Rain and fat must not pass a wall inside a grill's electrical socket, although four things go through it.
- x runs outward through the wall, which lies from x 36.5 to 41 mm. A hot aluminium casting ends at x 35, leaving a 1.5 mm gap behind the wall. Only round the earth pin does it end at x 30; there the pin's 6 mm hexagon reaches x 34.5.
- Two 8 mm heater ends pass at y -15 and 15 in 11 mm holes, and a 4 mm earth pin at y 26.5 in a 7 mm hole. All three stay in place.
- A 6 mm temperature probe at y 0 is pushed in from outside and drawn out at every wash, through a 9 mm hole. About 1 mm from the wall's inner face this begins to widen, to 15 mm at the outer face.
- All are centred at the same height.
- Around 200 °C for hours at a time.
- 30,000 a year.

One piece that seals all four places is easier to fit than four rings. At 200 °C the material is silicone, in a heat-stabilised grade, compression-moulded.

A web 1.5 mm thick and 12 mm high fills the gap between casting and wall and joins four sleeves. At the earth pin the hexagon backs it instead, 0.5 mm behind. The three round the fixed parts are 0.15 mm oversize at both faces: 1.8 mm of rubber in a 1.5 mm gap, a squeeze of 17%. That seals without making the parts hard to push together.

These three reach 4 mm into the 4.5 mm wall. The probe is gripped only by a 5.7 mm bore about 1 mm long in the web, since the rubber rubs at every wash and adds to the force of plugging in. Its sleeve, 1 mm long, opens to 8 mm in a cone, so the probe's tip finds the bore and doesn't push the lip ahead of it.

The part in CadQuery (millimetres):

```python
"""Socket gasket. A web behind the socket's wall, with a sleeve for each thing that passes.

The sleeves of the fixed parts are squeezed at both faces, the probe's only at its outside.
"""

from math import radians, tan
import cadquery as cq

ELEMENT_D = 8
BOSS_END = 35
PIN_D = 4
PIN_Y = 15
EARTH_Y = 26.5
PROBE_D = 6
HEAT_GAP = 1.5  # between the wall and hot metal, and round each part in its hole
BULKHEAD = BOSS_END + HEAT_GAP
GASKET_SQUEEZE = 0.15  # at each face of a sleeve


def slope(angle):
    return tan(radians(angle))


def rod(d, start, end, y=0, z=0):
    """A cylinder along x."""
    return cq.Workplane("YZ", origin=(start, y, z)).circle(d / 2).extrude(end - start)


SLEEVES = [(-PIN_Y, ELEMENT_D, HEAT_GAP, 4), (PIN_Y, ELEMENT_D, HEAT_GAP, 4), (EARTH_Y, PIN_D, HEAT_GAP, 4), (0, PROBE_D, HEAT_GAP, 1)]

web_h = ELEMENT_D + 2 * HEAT_GAP + 1
gasket = (
    cq.Workplane("YZ", origin=(BOSS_END, (EARTH_Y - PIN_Y) / 2, 0))
    .slot2D(EARTH_Y + PIN_Y + web_h, web_h)
    .extrude(HEAT_GAP)
)
for y, d, wall, length in SLEEVES:
    gasket = gasket.union(rod(d + 2 * (wall + GASKET_SQUEEZE), BULKHEAD, BULKHEAD + length, y))
    gasket = gasket.cut(rod(d - 2 * GASKET_SQUEEZE, BOSS_END, BULKHEAD + length, y))

# the probe's lead-in
lead_in_r = PROBE_D / 2 + 1
lead_in_depth = BULKHEAD + 1 - BOSS_END
lead_in = cq.Solid.makeCone(
    lead_in_r,
    lead_in_r - lead_in_depth * slope(40),
    lead_in_depth,
    cq.Vector(BULKHEAD + 1, 0, 0),
    cq.Vector(-1, 0, 0),
)
gasket = gasket.cut(cq.Workplane(obj=lead_in))

result = gasket
```
